The excavator's quick hitch grips two cross pins in our adapter. It is narrower than the adapter, so it could slide along them. I need a piece that fills the space at each end of each pin and keeps the hitch central.

Datum is the cheek's inner face. The hitch's flank, when centred, is 93 mm from it. The pin is 59.95 mm in diameter, runs straight through and is fixed in the cheek. The driver drops the hitch on to the pins from above without seeing them, so leave it a little side play and nothing to catch on.

With the arm tilted 40° the flank pushes sideways with 50 kN. Expect grit, rain and knocks. 800 a year.

This is a spacer loaded along its axis, so a plain turned ring of S355 does the job and can be welded to the cheek.

Its length is 92.5 mm, which leaves the hitch 0.5 mm of play at each flank. The bore is 60.3 mm, so the ring slides over the 59.95 mm pin before welding. The outside is 90 mm. With 2 mm chamfers outside and 1 mm inside, the end face still has about 2,760 mm², and 50 kN presses on it with 18 MPa. The outer chamfer also leads the hitch in when it comes down slightly off centre.

The ring backs the pin along the whole way from cheek to flank. All four are alike and have no hand, so they cannot be fitted wrongly.

CAD program (CadQuery, mm):

```python
"""Hitch collar. It carries the pin up to the hitch's flank, and centres the hitch."""

import cadquery as cq

WELD_GAP = 0.3
CHEEK_X = 263
HITCH_PIN_D = 60
HITCH_WIDTH = 340
HITCH_COLLAR_D = 90

HITCH_COLLAR_LENGTH = CHEEK_X - HITCH_WIDTH / 2 - 0.5

result = (
    cq.Workplane("XY")
    .circle(HITCH_COLLAR_D / 2)
    .extrude(HITCH_COLLAR_LENGTH)
    .faces("<Z or >Z")
    .chamfer(2)
    .faces("<Z")
    .workplane(origin=(0, 0, 0))
    .hole(HITCH_PIN_D + WELD_GAP)
    .faces("<Z or >Z")
    .edges(cq.selectors.RadiusNthSelector(0))
    .chamfer(1)
)
```
